A padded plate that holds a shaker's tube caps still slides on two posts; this one also lets it swing aside and hangs it up. Heights are from the steel floor under it, which has an 11 mm hole. A rubber ring for 25 mm rod grips it at 95 mm.

The plate's sleeve has a PTFE liner, bore 25.2 mm, and an M6 brass stud that locks the height with 1,250 N. To swing, the sleeve's lower end is raised to 380 mm and the plate's 18 N hang 168 mm to one side. To park, the stud is screwed further in and rests on the post, its axis at 385 mm.

Plate and sleeve, together 53 mm tall, also lift off over the top under a shelf at 474 mm. The top takes a plug for a 10 mm hole, head 4 mm high. Wiped with 70% ethanol; 600 a year.

The post is guide, hinge and hook in one, so I turn it from a single 25 mm bar. Stainless 304 bears ethanol without a coating that the sleeve could wear off, and it is harder than the brass stud that presses on it.

At 405 mm it still has 25 mm inside the sleeve when the plate swings. With plug and plate above it, 405 + 4 + 53 = 462 mm passes under the shelf. 

A neck 19 mm across and 13 mm long begins 10 mm below the top. Its lower flank is at 382 mm, so the 6 mm stud rests with its axis at 385 mm, and the extra length makes it easy to find. The neck's edges are broken 0.5 mm. When the plate swings, the neck takes 13 of the 25 mm inside the sleeve, which then bears only on the 10 mm head and on the last 2 mm below the neck. Raised 2 mm further, it has the head alone: with 0.2 mm of play the plate's middle then sags over 3 mm instead of 1.4 mm.

Below is an M10 thread, 19 mm deep; on top a 10 mm socket takes the plug. The surface is polished.

CAD program (build123d, mm):

```python
"""Tall post."""

from build123d import *

DOWN = (Align.CENTER, Align.CENTER, Align.MAX)
PITCH = {3: 0.5, 4: 0.7, 5: 0.8, 6: 1, 10: 1.5}
EDGE = 0.5  # broken edges of the post and its neck
POST_D = 25
TALL_H = 405
GROOVE_D, GROOVE_W, GROOVE_HEAD = 19, 13, 10
POST_TAP, SOCKET_D, SOCKET_H = 19, 10, 5


def blind(spots, face, thread, depth):
    """Tapped holes under a face, drilled three pitches deeper than the thread."""
    with Locations(face), Locations(*spots):
        core, deep = (thread - PITCH[thread]) / 2, depth + 3 * PITCH[thread]
        Cylinder(thread / 2, depth, align=DOWN, mode=Mode.SUBTRACT)
        Cylinder(core, deep, align=DOWN, mode=Mode.SUBTRACT)


def under(z=0):
    return Plane((0, 0, z), (1, 0, 0), (0, 0, -1))


def turned(profile, plane=Plane.XZ, mode=Mode.ADD):
    """Revolves (radius, height) points about the upright axis of a plane."""
    with BuildSketch(plane) as section:
        Polygon(*profile, align=None)
    revolve(section.sketch, Axis(plane.origin, plane.y_dir), mode=mode)


def groove(d, width, z, plane=Plane.XZ):
    turned([(d / 2, z), (d, z), (d, z + width), (d / 2, z + width)], plane, Mode.SUBTRACT)


def rod_profile(d, h):
    return [(d / 2 - EDGE, 0), (d / 2, EDGE), (d / 2, h - EDGE), (d / 2 - EDGE, h)]


height = TALL_H
grooved = True

with BuildPart() as post:
    turned([(0, 0), *rod_profile(POST_D, height), (SOCKET_D / 2, height), (SOCKET_D / 2, height - SOCKET_H), (0, height - SOCKET_H)])
    if grooved:
        groove(GROOVE_D, GROOVE_W, height - GROOVE_HEAD - GROOVE_W)
        chamfer(post.edges(Select.LAST).filter_by(GeomType.CIRCLE).group_by(SortBy.RADIUS)[-1], EDGE)
    blind([(0, 0)], under(), 10, POST_TAP)

result = post.part
```
